Between the drive pinion and the large gear of a tool magazine we need an idler, 50 a year, that runs on two 6004 bearings (20 × 42 × 12 mm) side by side on a fixed stud. The gears are module 3 with 20° teeth, 24 mm wide and level with the bearings; the large one has 216 teeth at 373.5 mm from the stud, the pinion has 30 teeth at 94.5 mm on the opposite side, and each mesh needs 0.15 mm of backlash. A fixed plate stands 4 mm behind the bearings, with a 26 mm washer between, and the bearings' outer rings reach in to 35 mm diameter; the large gear takes up to 680 N m at 50°/s in both directions, and a felt pinion greases the teeth.

The centre distances fix 33 teeth, with a pitch circle of 99 mm and tips at 105 mm. I turn the blank from C45, with bore, face and rim in one chucking so that the teeth run true to the bearings, and then hob it.

The large gear's peak torque gives 680 N m / 0.324 m = 2.1 kN at the teeth. With a form factor of 0.37, their roots see 2,100 / (24 × 3 × 0.37) = 79 MPa, first on one flank and then on the other. Pinion and large gear push the idler the same way, so the two bearings share 4.2 kN.

That load stands still while the gear turns, and a loose outer ring would creep. The bore is therefore 41.98 mm, a press fit. Both bearings go in from the front against a 2 mm lip with a 38 mm opening, which touches only the outer ring. The lip makes the gear 26 mm wide and still leaves 2 mm to the fixed plate.

The model, in CadQuery:

```python
"""Idler gear."""

import math
import cadquery as cq

B6004 = (20, 42, 12)
MODULE = 3
IDLER_TEETH = 33
GEAR_W = 24
BACKLASH = 0.15
IDLER_LIP = 2


def polar(r, angle):
    return cq.Vector(r * math.cos(math.radians(angle)), r * math.sin(math.radians(angle)), 0)


SIDES = (-1, 1)


def gear_outline(teeth, first=0):
    """Involute spur teeth, 20 degrees; the first tooth points to the angle first."""
    pitch = MODULE * teeth / 2
    base, root, tip = pitch * math.cos(math.radians(20)), pitch - 1.25 * MODULE, pitch + MODULE
    form = math.hypot(pitch - MODULE, MODULE / math.tan(math.radians(20)))  # where the involute begins

    def involute(r):
        angle = math.acos(base / r)
        return math.degrees(math.tan(angle) - angle)

    def flank(middle, side):
        half = 90 / teeth - math.degrees(BACKLASH / 4 / pitch) + involute(pitch)
        return [polar(r, middle + side * (half - involute(r))) for r in (form, pitch, tip)]

    edges = []
    for k in range(teeth):
        middle = first + 360 * k / teeth
        rise, fall, following = flank(middle, -1), flank(middle, 1)[::-1], flank(middle + 360 / teeth, -1)
        start, end = [polar(root, middle + 180 / teeth + s * math.degrees(0.13 * MODULE / root)) for s in SIDES]
        along = (end - start).normalized()
        edges += [
            cq.Edge.makeThreePointArc(*rise),
            cq.Edge.makeLine(rise[2], fall[0]),
            cq.Edge.makeThreePointArc(*fall),
            cq.Edge.makeTangentArc(start, along * -1, fall[2]),
            cq.Edge.makeLine(start, end),
            cq.Edge.makeTangentArc(end, along, following[0]),
        ]
    return cq.Wire.assembleEdges(edges)


gear = (
    cq.Workplane("XY")
    .add(gear_outline(IDLER_TEETH))
    .toPending()
    .extrude(GEAR_W + IDLER_LIP)
    .translate((0, 0, -IDLER_LIP))
)

# bearing bore, with a lip below and a chamfer at the top
seat = (B6004[1] - 0.02) / 2
bore = (
    cq.Workplane("XZ")
    .polyline([
        (0, -IDLER_LIP),
        (38 / 2, -IDLER_LIP),
        (38 / 2, 0),
        (seat, 0),
        (seat, GEAR_W - 0.5),
        (seat + 0.5, GEAR_W),
        (0, GEAR_W),
    ])
    .close()
    .revolve(360, (0, 0, 0), (0, 1, 0))
)

result = gear.cut(bore)
```
